On the back of a robot hand sits a reset button with a status light under it. Please design the cap that the finger presses.

Measure inward from the button's outer face. A fixed ring guides the cap in a bore of 9.4 mm, 2 mm long; behind that the ring opens to 14.4 mm. The ring is fitted first, and the cap comes from inside. On the axis, 5.7 mm down, is the plunger of a small switch that needs 4 N and moves 0.25 mm. A foam pad 3 mm across and 2 mm thick goes between cap and plunger to absorb tolerances, and should rest at 1.4 mm. A hard press may move the cap 1.15 mm, and it must stay guided. It must not fall out. The light sits on the circuit board below and has to be seen through the cap. We build 1,500 hands a year, for indoor use.

The light has to shine through, so the cap is moulded in smoked polycarbonate, in one piece with its stem.

The top is 9 mm across, which gives 0.2 mm of play all round in the bore. Its edge has a 0.3 mm chamfer, so the bore guides it over 1.7 mm; after a hard press of 1.15 mm, 0.55 mm is still engaged. Behind the bore a flange of 11.4 mm traps the cap, with 1 mm of overlap on each side.

The stem's length follows from the stack: 5.7 mm to the plunger less 1.4 mm of squeezed foam is 4.3 mm. It tapers from 2.2 to 2 mm, so it leaves the mould easily and stays within the 3 mm pad.

I hollow the underside so that face and skirt are both about 1.2 mm thick. That avoids sink marks round the edge and lets more light through. The solid stem is 2.2 mm thick at its root, 1.8 times the face, so a shallow sink mark is likely in the middle of the face; it harms only the look. A groove 0.25 mm deep, from 7.4 to 8 mm across, marks a ring on the face.

The part in CadQuery (millimetres):

```python
"""Button cap. Of smoked plastic, through which the status light shines."""

import cadquery as cq

BUTTON_Y = -19.7
CAP_D = 9
CAP_GUIDE = 2  # length of the ring's bore: the cap stays in it while its foam gives
LIGHT_RING = (7.4, 8, 0.25)  # the groove in the cap: inside, outside, depth
BUTTON_PAD, PAD_SQUEEZE = (3, 2), 0.3  # foam between the cap and its switch takes up their tolerances
BOARD_Y = -9.9
MAIN_BOARD_T = 1.6
BOARD_BACK = BOARD_Y - MAIN_BOARD_T
SWITCH_H = 2.5

STEM_L = BOARD_BACK - SWITCH_H - BUTTON_Y - BUTTON_PAD[1] * (1 - PAD_SQUEEZE)
CAP_PROFILE = [(0, 0), (LIGHT_RING[0] / 2, 0), (sum(LIGHT_RING[:2]) / 4, LIGHT_RING[2]), (LIGHT_RING[1] / 2, 0), (CAP_D / 2 - 0.3, 0),
               (CAP_D / 2, 0.3), (CAP_D / 2, CAP_GUIDE), (CAP_D / 2 + 1.2, CAP_GUIDE), (CAP_D / 2 + 1.2, CAP_GUIDE + 1.1), (CAP_D / 2 - 1.1, CAP_GUIDE + 1.1),
               (CAP_D / 2 - 1.2, 1.2), (1.1, 1.2), (1, STEM_L), (0, STEM_L)]

result = cq.Workplane("XZ").polyline(CAP_PROFILE).close().revolve(360, (0, 0, 0), (0, 1, 0))
```
